This piece carries the flower of a small display robot above its body. Take the middle of the petal ring's wall, on the flower's axis, as datum. The axis points forward and 29° up.

- Petal ring: its back is a sphere of radius 30.5 mm, 0.5 mm behind the datum. Its hole is Ø3.3 with a flat 1.15 mm from the axis, on the lower side.
- Cap in front of the ring: round bore Ø3.3, ending 3.3 mm ahead of the datum.
- Body: a vertical socket, Ø2.8 and about 3.6 mm deep, whose floor lies 11.9 mm behind and 17.2 mm below the datum. Its lowest 1.3 mm has a flat, 0.75 mm from the axis, on the front side.

A finger may push a petal with 1 N, which puts 38 N·mm on the socket's mouth. It stands in the sun indoors and is seen from all sides. One is required.

The 38 N·mm at the socket sets the thickness. A round stalk of 2.5 mm has a section modulus of 1.53 mm³ and sees 25 MPa; PA12 yields at about 45 MPa. At 2 mm it would see 48 MPa.

I print it in nylon powder on its side, so that the layers run along the curve and bending doesn't pull them apart, and lacquer it. Cup, peg and stalk are one piece, which leaves no joint at the loaded neck.

From the cup the stalk runs straight, then turns 61° on a 12 mm radius to enter the socket upright. The cup is 11.5 mm across and follows the ring's back with 0.05 mm for glue. The peg is Ø3.0 and ends 3 mm ahead of the datum. Flats on peg and foot set the petals and the flower's direction without a jig, provided that each is held against the flat of its hole while the glue sets; left loose in the 0.15 mm of play, either can turn about 8° each way if it is centred, and if it lies away from the flat, the foot can turn 17° and the peg 18°. Both ends have 0.3 mm chamfers to start them in their holes.

CAD program (CadQuery, mm):

```python
"""Stem. Cup, peg and curved stalk in one piece; the origin is the middle of the petal ring.
+z is the flower's axis, which points forward and 29 degrees up on the robot; +y is the flower's lower side."""

from math import sqrt
import cadquery as cq

GLUE = 0.05  # bond line on the face that a piece rests on
LEAD_IN = 0.3
FLOWER_TILT = 29
BOWL_R, PETAL_T = 30.0, 1.0
CUP_D, CUP_H, CUP_LIP, CUP_BLEND = 11.5, 3.2, 0.5, 0.8
PEG_D, PEG_H, PEG_FLAT = 3.0, 3.0, 1.0
STEM_D, STEM_STRAIGHT, STEM_R = 2.5, 6.5, 12.0
FOOT_L, FOOT_KEY, FOOT_FLAT = 3.6, 1.6, 0.6
STEM_TURN = 90 - FLOWER_TILT
STEM_FOOT = cq.Location((0, STEM_R, -STEM_STRAIGHT), (1, 0, 0), STEM_TURN) * cq.Location((0, -STEM_R, -FOOT_L))


def flat_round(workplane, d, flat):
    """A round with one flat, toward +y, that clocks it."""
    half = sqrt((d / 2) ** 2 - flat ** 2)
    return workplane.moveTo(-half, flat).threePointArc((0, -d / 2), (half, flat)).close()


def bowl_height(r, offset):
    """Height at radius r of the face that lies so far behind the middle of the petals' wall."""
    return BOWL_R - sqrt((BOWL_R + offset) ** 2 - r ** 2)


back = PETAL_T / 2 + GLUE
rim = (CUP_D / 2, bowl_height(CUP_D / 2, back))

cup = (
    cq.Workplane("XZ")
    .moveTo(0, -back)
    .radiusArc(rim, -BOWL_R - back)
    .lineTo(rim[0], rim[1] - CUP_LIP)
    .radiusArc((STEM_D / 2, -CUP_H), CUP_D)
    .lineTo(STEM_D / 2, -STEM_STRAIGHT)
    .lineTo(0, -STEM_STRAIGHT)
    .close()
    .revolve(360, (0, 0), (0, 1))
    .edges(cq.selectors.NearestToPointSelector((0, 0, -CUP_H)))
    .fillet(CUP_BLEND)
)

bend = (
    cq.Workplane("XY", origin=(0, 0, -STEM_STRAIGHT))
    .circle(STEM_D / 2)
    .revolve(STEM_TURN, (0, STEM_R), (1, STEM_R))
)

foot_plane = cq.Plane(STEM_FOOT)
key = (
    cq.Workplane(foot_plane)
    .center(0, FOOT_FLAT)
    .box(STEM_D, STEM_D, FOOT_KEY, centered=(True, False, False))
)
foot = cq.Workplane(foot_plane).circle(STEM_D / 2).extrude(FOOT_L).cut(key)

peg = flat_round(cq.Workplane("XY", origin=(0, 0, -PETAL_T)), PEG_D, PEG_FLAT).extrude(PEG_H + PETAL_T)

stem = cup.union(bend).union(foot).union(peg)
foot_end = stem.faces(cq.selectors.NearestToPointSelector(STEM_FOOT.toTuple()[0]))
result = stem.faces(">Z").add(foot_end).edges().chamfer(LEAD_IN)
```
